- Needed: 100,000 a year, to close a glass reagent bottle and be opened and closed by hand many times.
- The neck, measured down from its rim: round thread 44.7 mm over a 42 mm root, pitch 4, from 4 to 16 mm down.
- Its bore is 29.7 to 30.3 mm, with a 1 mm rounded edge. The rim is flat from radius 16 to 19.8 mm.
- A lug 24 mm down, at radius 24.7 to 28.3 mm, must not be touched.
- No drop may leak in 24 hours upside down, under 3 kPa of liquid; warming in store may add 50 kPa.
- Closing torque up to 3 N m, opening up to 2 N m. Pressure must escape while the thread still holds.
- No loose piece may stay on the rim or fall in.
- It meets water, ethanol, dilute acids and bleach, is stored closed at 5 to 40 °C and is washed off the bottle at 70 °C.

With no loose piece allowed, the seals are moulded in one with the roof, in polypropylene, which bears these liquids and the wash. A hollow plug 0.8 mm thick has a crest 30.5 mm across, so even the widest bore squeezes it by 0.10 mm a side, whatever the torque. A lip lands on the rim's flat at about radius 18.75 mm, as stop and second seal.

The ceiling sits 3.5 mm above the rim and the skirt ends 22 mm below it, 2 mm clear of the lug. The plug leaves the bore after about 195 degrees, with almost two turns of thread still engaged.

The cap is injection moulded on a core that unscrews, so the thread runs out at the ceiling. Twelve notches in the open end keep the cap from turning meanwhile. Plug and lip are undercut by only 0.25 mm and strip off. Twelve ribs, 0.7 to 0.9 mm high, give the fingers grip. Opening straight after a firm closing may exceed 2 N m. The directions for use must therefore ask for no more than 1.5 N m in closing: the plug seals without more, and the thread's slope makes opening lighter than closing.

The model, in build123d:

```python
"""Cap, roof up: z = 0 is its open end, and the bottle's rim comes at z = 22."""

from math import radians, tan
from build123d import *

thread_d = 45
bore_d = 30
cap_h, skirt_d, draft = 28, 51, 1
flange_d, flange_h = 54, 2.3
rib_length = 26.4
rib_count, rib_start = 12, 10
rib_foot_d, rib_top_d, rib_sunk = 2, 1.6, 0.1  # the ribs' section
top_ring_d, top_ring_w, top_ring_h = 36, 1.4, 0.5
dimple_d, dimple_depth, gate_d = 6, 0.3, 1.5
roof = 2.5
mouth_d, lead_in = 46.6, 8  # plain lead-in below the GL45 thread
notch_w, notch_length, notch_depth, notch_draft = 2, 3, 1, 3  # in the open end: they hold the cap while its core unscrews
rim_gap = 3.5  # from the ceiling to the rim; the skirt ends 2 short of a GL45 neck's 24
plug_wall = 0.8  # main seal: a thin hollow plug with a flared end
plug_depth, plug_squeeze = 2.5, 0.25  # its crest: below the rim, and over the bore a side
plug_flare, plug_lead_in, plug_angle = 1.5, 0.8, 20  # above and below the crest
lip_r, lip_flare, lip_wall, lip_land = 18.8, 0.25, 0.9, 0.6  # stop and second seal on the rim's flat, whatever the bore
lip_squeeze = 0.06  # the give of lip, roof and thread at 2.5 N m
root_radius = 0.4
ceiling = cap_h - roof
thread_r = thread_d / 2
bore_r = bore_d / 2
slope = tan(radians(draft))
crest_r, crest_z = bore_r + plug_squeeze, ceiling - rim_gap - plug_depth
plug_tip_r, plug_tip_z = crest_r - plug_lead_in * tan(radians(plug_angle)), crest_z - plug_lead_in
flare_z = crest_z + plug_flare
plug_taper = slope * (ceiling - flare_z)
lip_tip_r, lip_tip_z = lip_r + lip_flare, ceiling - rim_gap - lip_squeeze
on_floor = (Align.CENTER, Align.CENTER, Align.MIN)
cap_outside = [
    # flange and skirt
    (flange_d / 2, 0), (flange_d / 2 - slope * flange_h, flange_h, 0.5),
    (skirt_d / 2, flange_h, 0.7), (skirt_d / 2 - slope * (cap_h - flange_h), cap_h, 0.5),
    # raised ring
    ((top_ring_d + top_ring_w) / 2, cap_h), (top_ring_d / 2 + top_ring_w / 4, cap_h + top_ring_h),
    (top_ring_d / 2 - top_ring_w / 4, cap_h + top_ring_h), ((top_ring_d - top_ring_w) / 2, cap_h),
    # dimple and gate pip
    (dimple_d / 2, cap_h), (dimple_d / 3, cap_h - dimple_depth), (gate_d / 2 + dimple_depth, cap_h - dimple_depth),
    (gate_d / 2, cap_h + top_ring_h), (0, cap_h + top_ring_h),
]
cap_inside = [
    # plug, inside and outside
    (0, ceiling), (bore_r - plug_wall - plug_taper, ceiling, root_radius), (bore_r - plug_wall, flare_z, 3),
    (crest_r - plug_wall, crest_z), (crest_r - plug_wall + slope * plug_lead_in, plug_tip_z),
    (plug_tip_r, plug_tip_z), (crest_r, crest_z), (bore_r, flare_z, 3), (bore_r + plug_taper, ceiling, root_radius),
    # rim lip
    (lip_r - lip_wall, ceiling, root_radius), (lip_tip_r - lip_land, lip_tip_z, 0.3), (lip_tip_r, lip_tip_z, 0.25), (lip_r, ceiling, root_radius),
    # thread and lead-in
    (thread_r, ceiling, 1), (thread_r, lead_in), (mouth_d / 2, 0),
]


def half_section(corners):
    """A closed outline in the XZ plane with its corners rounded."""
    with BuildSketch(Plane.XZ) as section:
        with BuildLine():
            FilletPolyline([c[:2] for c in corners], radius=[c[2] if len(c) == 3 else 0 for c in corners], close=True)
        make_face()
    return section.sketch


with BuildPart() as rib:
    Cone(rib_foot_d / 2, rib_top_d / 2, rib_length, align=on_floor)
    fillet(rib.edges().sort_by(Axis.Z)[-1], 0.4)
with BuildPart() as cap:
    revolve(half_section(cap_outside + cap_inside), Axis.Z)
    with Locations((0, 0, flange_h / 2)), PolarLocations(skirt_d / 2 - rib_sunk, rib_count, rib_start):
        add(rib.part, rotation=(0, -draft, 0))
    with BuildSketch(), PolarLocations((mouth_d + flange_d) / 4, rib_count, rib_start):
        Rectangle(notch_w, notch_length)
    extrude(amount=notch_depth, taper=notch_draft, mode=Mode.SUBTRACT)

result = cap.part
```
